- Guides an aluminium piston in its aluminium barrel, so that the two metals never rub.
- Barrel: bore 63, honed and hard anodised.
- Piston: outside 62.4. The ring's groove is 60 at its root and 3.15 wide. The piston is one piece, so the ring has to go on over its rim.
- Motion: 75 mm strokes at about 200 mm/s, 30 a minute.
- Load: only small side forces, as bushes in both caps guide the rod. A separate rubber ring seals the air.
- Filtered air with oil mist. Allow for 40 °C of warming.
- Yearly need: 3,000.

Acetal slides well on an anodised bore, even when the oil mist is thin, and doesn't score it. The ring is turned from acetal tube.

- **Outside 62.9, bore 60.** It sits on the groove's root and stands 0.25 mm proud of the piston. It has 0.05 mm to the barrel on each side, so it touches well before the metal can.
- **Height 3.** The groove is 3.15 wide, which leaves the ring free without letting it rattle far.
- **Slit of 1.5 mm.** The ring springs open over the 62.4 rim. Uncut, it would have to stretch by 2.4 / 60 = 4%. The gap also takes up expansion: 193 mm of circumference × 0.00011 × 40 °C = 0.85 mm. A closed ring would grow outward instead and could bind in the barrel.

The slit lets air past, which does no harm because the ring has no sealing to do.

CAD program (OpenSCAD, mm):

```openscad
// Wear ring.

$fn = 192;

BORE = 63;
WEAR_RING_ROOT = 60;
WEAR_RING_H = 3;
WEAR_RING_GAP = 1.5;
eps = 0.01;

difference() {
    cylinder(r = BORE / 2 - 0.05, h = WEAR_RING_H);
    translate([0, 0, -eps])
        cylinder(r = WEAR_RING_ROOT / 2, h = WEAR_RING_H + 2 * eps);
    translate([0, -WEAR_RING_GAP / 2, -eps])
        cube([BORE, WEAR_RING_GAP, WEAR_RING_H + 2 * eps]);
}
```
